- Carries motor and reduction gears in a toy robot's foot; a separate cover closes it 14 mm up, held by two 2.6 x 8 mm self-tapping screws at x = 13, y = ±11.2.
- Datum: axle centre, on the inner face of the motor-side wall; x toward the motor.
- Axle: 3 mm steel, through the wall, turning at 148 rpm.
- Gear pins: 2 mm, 15.5 to 16.5 mm long, at x = 10.05, 20.1 and 29.15. Their gears start 7.5, 4.5 and 1.5 mm up and measure 15.7, 13.7 and 13.7 mm over the teeth. The axle's gear is 15.7 mm.
- Motor: shaft at x = 38.2, below the wall; can 20 mm along x by 15 mm, 25 mm long, with a 6 mm front boss.
- Two 2.5 mm posts in each half of the boot, at x = 28, y = ±11.4, stop the case from turning; their shoulders hold case and cover along the axle, with 0.05 mm of play at each end. One more post in the boot stands 0.1 mm behind the motor and keeps it in the case. Peak output torque 68 mN m.
- A wheel turns 2.05 mm below datum, within 12 mm of the axle.
- 200,000 a year.

The case rides on a turning steel axle, so the material has to be a bearing too. Moulded acetal does that without a bush; the bore is 3.1 mm.

The floor is 1.8 mm thick, which leaves 0.25 mm to the wheel. Each pin sits 1.1 mm deep in it, and a 3.9 mm post lifts each gear to its level. The posts are that slim because a 13.7 mm gear passes a neighbour's post only 9.05 mm away: 9.05 - 6.83 - 1.98, with the post's draft, leaves 0.24 mm.

A drafted sleeve holds the first 8 mm of the motor can, and its flats stop the motor turning. Two ears with 2.75 mm holes slip over the boot's posts. At 30 mm from the axle they see about 2.3 N, so they need no screws. Two more bosses take the cover's screws.

The part in FreeCAD (millimetres):

```python
"""Foot gear case."""

import math
import FreeCAD as App
import Part
from FreeCAD import Vector

CORE_DRAFT = 0.55
SCREW_HOLE = 2.8
PILOT = 2.1
BOSS_D = 5.2
AXLE_D = 3
MODULE = 0.5
PINION_TEETH = 10
MESH_PLAY = 0.05
GEAR_WIDE = 2.5
GEAR_GAP = 0.5
GEAR_START = 1.5
GEAR_PIN_D = 2
CASE_WALL = 1.4
CASE_FLOOR = 1.8
FOOT_TRAIN = [30, 30, 26, 26]  # 61:1
CASE_SEAT = 1.1
SLIM_POST_D = 3.9  # a post that the next gear's teeth pass
FOOT_CASE_EARS, FOOT_CASE_SCREWS, CASE_HIGH = [(28, 11.4), (28, -11.4)], [(13, 11.2), (13, -11.2)], 14


def slope(degrees):
    return math.tan(math.radians(degrees))


def polar(r, degrees, u=0.0, v=0.0):
    return u + r * math.cos(math.radians(degrees)), v + r * math.sin(math.radians(degrees))


def grown(box, by):
    """The outline moved outward all round."""
    u0, u1, v0, v1, r = box
    return u0 - by, u1 + by, v0 - by, v1 + by, r + by


def outline(box, height=0.0):
    """A closed wire round a box (u0, u1, v0, v1, corner radius)."""
    u0, u1, v0, v1, r = box
    centres = [(u0 + r, v0 + r, 180), (u1 - r, v0 + r, 270), (u1 - r, v1 - r, 0), (u0 + r, v1 - r, 90)]
    arcs = [[Vector(*polar(r, start + turn, u, v), height) for turn in (0, 45, 90)] for u, v, start in centres]
    edges = []
    for arc, following in zip(arcs, arcs[1:] + arcs[:1]):
        edges.append(Part.Arc(*arc).toShape())
        edges.append(Part.LineSegment(arc[2], following[0]).toShape())
    return Part.Wire(edges)


def slab(box, root, tip, draft):
    """An outline raised from height root to tip; it narrows by the draft on the way."""
    return Part.makeLoft([outline(box, root), outline(grown(box, -abs(tip - root) * slope(draft)), tip)], True, True)


def post(at, d, tip, root, draft=0.6):
    """A boss, peg or hole of diameter d at its tip, which widens toward its root."""
    long = abs(root - tip)
    return Part.makeCone(d / 2, d / 2 + long * slope(draft), long, Vector(*at, tip), Vector(0, 0, root - tip))


def bore(at, d, start, end):
    return Part.makeCylinder(d / 2, end - start, Vector(*at, start))


def cored_pilot(at, mouth, foot):
    """A pilot hole in the top of a tall boss, which is cored from below as well."""
    deep, lead = 8, 0.4
    down = Vector(0, 0, -1)
    return [Part.makeCone(PILOT / 2 + 0.3, PILOT / 2, lead, Vector(*at, mouth), down),
            Part.makeCone(PILOT / 2, PILOT / 2 - deep * slope(CORE_DRAFT), deep - lead, Vector(*at, mouth - lead), down),
            post(at, 2.4, mouth - 9.2, foot - 1)]


def pin_seat(at, d, floor, mouth, grip=3):
    """A blind hole that grips a pin at its floor, and opens from there."""
    seat = floor + grip
    return [bore(at, d, floor, seat), post(at, d, seat, mouth, CORE_DRAFT)]


def train_shafts(train):
    """Where a train's shafts stand, from its output at the origin back to the motor."""
    shafts = [(0, 0)]
    for teeth in train:
        shafts.append((shafts[-1][0] + MODULE * (teeth + PINION_TEETH) / 2 + MESH_PLAY, 0))
    return shafts


def train_level(train, k):
    """Height of the wheel on shaft k over the case's floor."""
    return GEAR_START + (len(train) - k - 1) * (GEAR_WIDE + GEAR_GAP)


def motor_outline(grow, height):
    r, v = 10 + grow, 7.5 + grow
    u = math.sqrt(r ** 2 - v ** 2)
    a, b, c, d = Vector(u, -v, height), Vector(u, v, height), Vector(-u, v, height), Vector(-u, -v, height)
    return Part.Wire([Part.Arc(a, Vector(r, 0, height), b).toShape(), Part.LineSegment(b, c).toShape(),
                      Part.Arc(c, Vector(-r, 0, height), d).toShape(), Part.LineSegment(d, a).toShape()])


inside = (-8.4, 48.6, -8.4, 8.4, 8.2)
high = CASE_HIGH
shafts, sleeve = train_shafts(FOOT_TRAIN), 8
tubes = FOOT_CASE_SCREWS + FOOT_CASE_EARS
motor = Vector(*shafts[-1], -CASE_FLOOR)
# For each gear that runs on a pin: where it stands, and the height from which it runs.
posts = [(at, train_level(FOOT_TRAIN, k)) for k, at in enumerate(shafts[1:-1], 1)]

case = slab(grown(inside, CASE_WALL + 0.1), -CASE_FLOOR, high, CORE_DRAFT)
case = case.multiFuse([post(at, BOSS_D + 0.2, high, -CASE_FLOOR, CORE_DRAFT) for at in tubes]
                      + [slab((-11.4, 11.4, -8.9, 8.9, 6.5), 1.5, -sleeve, 0.6).translated(motor)]).removeSplitter()

room = slab(grown(inside, -0.1), 0, high + 1, -CORE_DRAFT)
room = room.makeFillet(CASE_WALL / 2, [e for e in room.Edges if abs(e.CenterOfMass.z) < 0.001])
room = room.cut([post(at, SLIM_POST_D, low - 0.15, -1, CORE_DRAFT) for at, low in posts])
case = case.cut(room)

pocket = Part.makeLoft([motor_outline(0.05 + down * slope(CORE_DRAFT), -down) for down in (0, 10)], True, True)
holes = [pocket.translated(motor), bore(shafts[-1], 6.1, -3, 1), bore((0, 0), AXLE_D + 0.1, -3, 1)]
for at, low in posts:
    holes += pin_seat(at, GEAR_PIN_D, -CASE_SEAT, high, min(3, low + 0.3))
for at in FOOT_CASE_SCREWS:
    holes += cored_pilot(at, high, -CASE_FLOOR)
for at in FOOT_CASE_EARS:
    holes.append(post(at, SCREW_HOLE - 0.05, -CASE_FLOOR - 0.1, high + 1, CORE_DRAFT))

result = case.cut(holes).removeSplitter()
Part.show(result)
```
